A drone motor's shaft, 12 mm in diameter, turns in two 6901 bearings (12 x 24 x 6 mm). This part keeps their inner rings apart.

The facing sides of the two inner rings are 15.5 mm apart. Each inner ring is 15.8 mm across at its face, and the seal and outer ring begin beyond that. The housing's bore between the bearings is 24 mm. A screw at the shaft's end clamps both rings and this part in one stack with about 4 kN; the rotor's lift, 147 N at most, passes through the same stack. Everything in the stack turns with the shaft, at up to 4,000 rpm.

Yearly need: 1,600. It goes on by hand between the two bearings.

This is a column under 4 kN that may touch only the inner rings. An outside of 15 mm stays 0.4 mm inside the ring's 15.8 mm edge all round, so it can't rub on a seal.

The bore is 12.1 mm, which slides over the 12 mm shaft by hand. That leaves 61.7 mm² of section, and 4,000 / 61.7 = 65 MPa, well within what aluminium 6061-T6 bears. Steel would add mass and gain nothing.

The length, 15.5 mm, is the dimension that counts, together with square ends: a tilted face would tilt the bearing rings. Turning gives bore and faces in one setting. It stays a plain ring, the same either way round, so it can't be fitted wrongly.

CAD program (OpenSCAD, mm):

```openscad
// Inner spacer.

$fn = 96;

eps = 0.01;

POD_PILOT_Z = 4;
BEARING_BORE = 12;
BEARING_W = 6;
BEARING_Z = [POD_PILOT_Z + 1, 26.5];
SPACER_L = BEARING_Z[1] - BEARING_Z[0] - BEARING_W;
INNER_SPACER = [15, BEARING_BORE + 0.1, SPACER_L];

module make_ring(outside, bore, length) {
    difference() {
        cylinder(d = outside, h = length);
        translate([0, 0, -eps])
            cylinder(d = bore, h = length + 2 * eps);
    }
}

make_ring(INNER_SPACER[0], INNER_SPACER[1], INNER_SPACER[2]);
```
